Two gas springs lift a laboratory robot's hood. Each pushes on a ball stud screwed into a hood leg, and this part sits between stud and leg.

Take the leg's inner face as datum.

- The leg is 8 mm thick with an M6 thread through it. A plastic cover lies directly behind and must not be touched by the stud.
- The leg's end is rounded to R18 about the thread.
- The stud has a 10 mm long M6 thread and an 8 mm hexagon. Its ball centre is 9 mm from its seat.
- The spring's other stud seats on a plane 3 mm inward from the datum. Both seats should lie in one plane.
- The spring pushes across the stud with up to 150 N.
- Dry indoor air, with occasional wiping.
- 600 a year.

The two stud seats must share a plane 3 mm off the leg, so the part is a 3 mm thick disc. The thickness also solves the thread length. Ten millimetres less three leaves 7 mm engaged in the 8 mm leg, and the stud stops 1 mm short of the plastic cover. Without the disc it would press 2 mm into it.

The price is a longer lever. The ball stands 12 mm off the leg, so 150 N bends the stud with 1.8 N·m where it enters the thread. On the 4.8 mm core of an M6 thread that is about 170 MPa, which a steel stud can take. The disc's 36 mm diameter follows the leg's rounded end.

The hole is 6.6 mm, free for M6. The disc is laser-cut from aluminium plate and left bare, with no further machining.

CAD program (CadQuery, mm):

```python
"""Strut boss."""

import cadquery as cq

BOSS_D = 36
BOSS_T = 3
CLEARANCE = {2.5: 2.9, 3: 3.4, 4: 4.5, 5: 5.5, 6: 6.6}

inner = CLEARANCE[6]
outer = BOSS_D

result = cq.Workplane("XY").circle(outer / 2).circle(inner / 2).extrude(BOSS_T)
```
